A small servo swings a bent arm in a tabletop game. The arm's inner part is a pair of these pieces, glued face to face and fixed to the servo's horn.

Distances are from the servo's axis, along the arm.
- Horn: two 2 mm screws, 9 mm either side of the axis. The servo's own centre screw, with a 4 mm head, is fitted through the pair after the arm is built.
- A forward link crosses the end of the pair at 61 mm; stop short of it.
- A glue block sits on the front face from 55 mm outward, and a 24 mm wide brace stands on it at 47 mm.
- The axis is 102 mm above the table. No part may pass 90 mm from the axis.
- A 10 N knock at the link's tip bends the pair with about 0.8 N m at the horn screws.
- The servo is weak, so keep weight balanced. Two a year.

Light, stiff and easy to glue: beech, routed to 18 x 1.6 mm, with the holes drilled.

The glued pair is 3.2 mm thick. At a horn screw hole 15.8 mm of width remains, a section modulus of 15.8 × 3.2² / 6 = 27 mm³. The knock then gives about 30 MPa, which beech carries easily. One layer alone would see about 119 MPa, about what breaks beech.

The working end is cut square at 60 mm, 1 mm short of the link, so that the glue block gets as much face as possible. The other end runs 58 mm past the axis. The stick's own weight then nearly balances, and the servo lifts little more than the link. That tail is rounded, since it sweeps in the open.

Two 2.2 mm holes, 18 mm apart, take the horn's screws. The 4.5 mm hole between them lets the centre screw's head through, so the arm comes off with one screw.

The part in build123d (millimetres):

```python
"""Arm stick. Two of these, face to face, are bolted to the servo's horn."""

from build123d import *

wide_stick = 18
wide_thick = 1.6
horn_screw_pitch = 18
arm_tail, arm_top = 58, 60
arm_screw_hole, arm_centre_hole = 2.2, 4.5  # the centre hole is opened to pass the head of the servo's centre screw

with BuildPart() as stick:
    with BuildSketch():
        with Locations((wide_stick / 2 - arm_tail, 0)):
            Circle(wide_stick / 2)
            Rectangle(arm_tail + arm_top - wide_stick / 2, wide_stick, align=(Align.MIN, Align.CENTER))
    extrude(amount=wide_thick)
    with Locations((0, 0, wide_thick)):
        Hole(arm_centre_hole / 2)
        with GridLocations(horn_screw_pitch, 0, 2, 1):
            Hole(arm_screw_hole / 2)

result = stick.part
```
